Two of these jaws, one turned over, swing in a 16.2 mm wide pocket of a lathe gripper and carry its fingers; 600 are needed a year. Measured from the 12 mm pivot journal, an 8 mm drive pin crosses 21.5 mm toward the gripper's axis, where both jaws share a fork gap of 12.5 mm, and the finger sits on a face 3 mm outward, held by M5 screws 49 and 59.5 mm ahead with 7 mm centring sleeves. A cover sheet 36 to 38 mm ahead has a 14 mm wide window from 10.5 mm inward to 16 mm outward, through which the jaw swings 15.3° open and 4.3° shut while keeping chips out; the finger loads it with 73 N at 109.5 mm, and a hard stop puts about 1.9 kN on the drive pin's contact.

The drive contact decides the material: 42CrMo4 at 30 HRC, milled, with the slot hardened to 54 HRC and ground. The arm keeps 5.8 mm of the width, so two arms fit side by side in the fork. It is 18 mm wide round an open slot of 8.05 mm. I estimate 590 MPa at the notch in a hard stop, against a yield of 750; this needs a test.

Two flanged bushes run on the journal and take the side load. They make the hub 16 mm wide, with 0.2 mm of play. Inside the pocket the body is 15.6 mm wide, more than the window, and an arc about the pivot keeps the window's inner edge nearly closed. Outward of the jaw the window stays open, by 13 mm with parallel jaws, so the jaw doesn't keep all chips out: they get in behind its back. The body, 0.3 mm from each side of the pocket, holds them off the fork, but packed chips would stop the jaw short of fully open. That space must be flushed out regularly through the housing's 9 mm drains.

Ahead, the bar is 12 x 11 mm. Its inner face would hit the window's edge when shut, so a throat is cut there. That leaves 7.8 mm of height, or 122 mm³ of section modulus, and 73 × 69 / 122 = 41 MPa in the grip. A hard stop with the jaws open loads the throat more: the drive pin then pushes 22.3 mm from the pivot, which gives at most 1900 × 22.3 / 122 = 347 MPa, or some 450 MPa with a factor of 1.3 for the throat's radius, still under the yield of 750.

CAD program (CadQuery, mm):

```python
"""Jaw."""

import math
import cadquery as cq

DRILL_POINT = 140
POCKET_W = 16.2
DRIVE_PIN_D = 8
JAW_W, JAW_L, JAW_SEAT, JAW_INNER, JAW_CHAMFER = 12, 71, 3, -8, 1
CROSS_HOLE_D, CROSS_HOLE_Y = 4.2, 65.5
HUB_R, JAW_BACK_ANGLE, JAW_FILLET = 13, 16, 4.5
BODY_W, BODY_R = 15.6, 35.5                 # inside the block the jaw fills the pocket's width, and ends 0.5 behind the cover
BELLY_ANGLE, BELLY_Y = 7, 13                # the body clears the fork
SHIELD_R, SHIELD_Z = 36.8, -18.3            # an arc about the pivot, which keeps the window's inner edge nearly closed as the jaw swings
THROAT_Z = -4.8                             # clears the window's edge when the jaw is shut
ARM_W, ARM_T, ARM_L, ARM_R = 18, 5.8, 24.5, 1.5
SLOT_W, SLOT_RELIEF_D, SLOT_RELIEF_Z = DRIVE_PIN_D + 0.05, 8.6, -19
PIVOT_BUSH_D = 14
BUSH_FLANGE_T = 1
SIDE_PLAY = 0.2
HUB_W = POCKET_W - SIDE_PLAY - 2 * BUSH_FLANGE_T                        # between the seats of the flanges
FLANGE_SEAT_D, BUSH_LEAD = 20.6, 1
FINGER_SCREWS_Y = (49, 59.5)
SLEEVE_SEAT = (7, 6.8, 1.6, 3.4, 7.6)                                   # 7 H7, for a centring sleeve ZBH-7
JAW_HOLE_D, JAW_HOLE_THREAD = 5, 13                                     # through


def point_length(d):
    return d / 2 / math.tan(math.radians(DRILL_POINT / 2))


def reamed(d, drill, length, deep, mouth):
    """A countersunk, drilled and reamed hole, down Z."""
    return (
        cq.Workplane("XZ")
        .polyline([
            (0, 0),
            (mouth / 2, 0),
            (d / 2, -(mouth - d) / 2),
            (d / 2, -length),
            (drill / 2, -length),
            (drill / 2, point_length(drill) - deep),
            (0, -deep),                     # deep: to the drill's tip
        ])
        .close()
        .revolve(360, (0, 0, 0), (0, 1, 0))
    )


def pivot_bore():
    """The bore for the pivot's bushes, with lead-ins and seats for their flanges, along X."""
    face, bore = HUB_W / 2, PIVOT_BUSH_D / 2
    half = [
        (face - BUSH_LEAD, bore),
        (face, bore + BUSH_LEAD),
        (face, FLANGE_SEAT_D / 2),
        (face + BUSH_FLANGE_T, FLANGE_SEAT_D / 2),
        (face + BUSH_FLANGE_T, 0),
    ]
    return (
        cq.Workplane("XY")
        .polyline(half + [(-x, r) for x, r in reversed(half)])
        .close()
        .revolve(360, (0, 0, 0), (1, 0, 0))
    )


def on_arc(radius, z):
    """The point at height z, ahead of the pivot, of a circle about it."""
    return math.sqrt(radius ** 2 - z ** 2), z


def hub_tangent(angle):
    """Where a line that runs forward and falls by angle leaves the top of the hub."""
    return HUB_R * math.sin(math.radians(angle)), HUB_R * math.cos(math.radians(angle))


def throat_centre():
    return on_arc(SHIELD_R + JAW_FILLET, THROAT_Z - JAW_FILLET)


def jaw_blank():
    """The jaw seen along its pivot: hub, sloping back, bar, throat, shield and drive arm."""
    crown, arm = hub_tangent(JAW_BACK_ANGLE), ARM_W / 2
    foot = crown[0] + (crown[1] - JAW_SEAT) / math.tan(math.radians(JAW_BACK_ANGLE))
    y, z = throat_centre()
    throat = (y + on_arc(JAW_FILLET, JAW_INNER - z)[0], JAW_INNER)
    shield = (on_arc(SHIELD_R, z * SHIELD_R / (SHIELD_R + JAW_FILLET)), on_arc(SHIELD_R, SHIELD_Z))
    root = (-arm, -on_arc(HUB_R, arm)[0])
    return (
        cq.Workplane("YZ")
        .moveTo(*crown)
        .lineTo(foot, JAW_SEAT)
        .lineTo(JAW_L, JAW_SEAT)
        .lineTo(JAW_L, JAW_INNER + JAW_CHAMFER)
        .lineTo(JAW_L - JAW_CHAMFER, JAW_INNER)
        .lineTo(*throat)
        .threePointArc((y, THROAT_Z), shield[0])
        .threePointArc(on_arc(SHIELD_R, (shield[0][1] + SHIELD_Z) / 2), shield[1])
        .lineTo(arm, SHIELD_Z)
        .lineTo(arm, -ARM_L)
        .lineTo(-arm, -ARM_L)
        .lineTo(*root)
        .threePointArc((-HUB_R, 0), crown)
        .close()
        .extrude(JAW_W / 2, both=True)
        .edges("|X").edges("<Z").fillet(ARM_R)
        .edges("|X")
        .filter(lambda e: abs(abs(e.Center().y) - arm) < 0.01 and e.Center().z > SHIELD_Z - 0.01)
        .fillet(JAW_FILLET)
    )


def body():
    """The part of the jaw that fills the pocket's width."""
    crown, (y, z) = hub_tangent(JAW_BACK_ANGLE), hub_tangent(BELLY_ANGLE)
    back, slope = on_arc(BODY_R, HUB_R)[0], math.radians(JAW_BACK_ANGLE)
    brow = (crown[0] + back * math.cos(slope), crown[1] - back * math.sin(slope))
    belly = (BELLY_Y, (BELLY_Y - y) * math.tan(math.radians(BELLY_ANGLE)) - z)
    return (
        cq.Workplane("YZ")
        .moveTo(*crown)
        .lineTo(*brow)
        .threePointArc((BODY_R, 0), on_arc(BODY_R, SHIELD_Z))
        .lineTo(BELLY_Y, SHIELD_Z)
        .lineTo(*belly)
        .lineTo(y, -z)
        .threePointArc((-HUB_R, 0), crown)
        .close()
        .extrude(BODY_W / 2, both=True)
        .edges("|X").edges(cq.selectors.NearestToPointSelector((0, *belly)))
        .fillet(JAW_FILLET)
    )


# The arm keeps one half of the width, so that both jaws overlap on the drive pin
arm_gap = (
    cq.Workplane("XY")
    .box(JAW_W, BELLY_Y + HUB_R, 2 * ARM_L, centered=False)
    .translate((-ARM_T - JAW_W / 2, -HUB_R, -2 * ARM_L))
)
jaw = jaw_blank().cut(arm_gap).union(body())

slot = (
    cq.Workplane("XY")
    .box(2 * JAW_W, SLOT_W, ARM_L)
    .translate((0, 0, SLOT_RELIEF_Z - ARM_L / 2))
)
slot_relief = (
    cq.Workplane("YZ")
    .center(0, SLOT_RELIEF_Z)
    .circle(SLOT_RELIEF_D / 2)
    .extrude(JAW_W, both=True)
)
jaw = jaw.cut(slot).cut(slot_relief).cut(pivot_bore())

cross_hole = (
    cq.Workplane("YZ")
    .center(CROSS_HOLE_Y, (JAW_SEAT + JAW_INNER) / 2)
    .circle(CROSS_HOLE_D / 2)
    .extrude(JAW_W, both=True)
)
jaw = jaw.cut(cross_hole)

screw_holes = (
    cq.Workplane("XY", origin=(0, 0, JAW_SEAT))
    .pushPoints([(0, y) for y in FINGER_SCREWS_Y])
    .circle(JAW_HOLE_D / 2)
    .extrude(-JAW_HOLE_THREAD)
)
jaw = jaw.cut(screw_holes)
for y in FINGER_SCREWS_Y:
    jaw = jaw.cut(reamed(*SLEEVE_SEAT).translate((0, y, JAW_SEAT)))

result = jaw
```
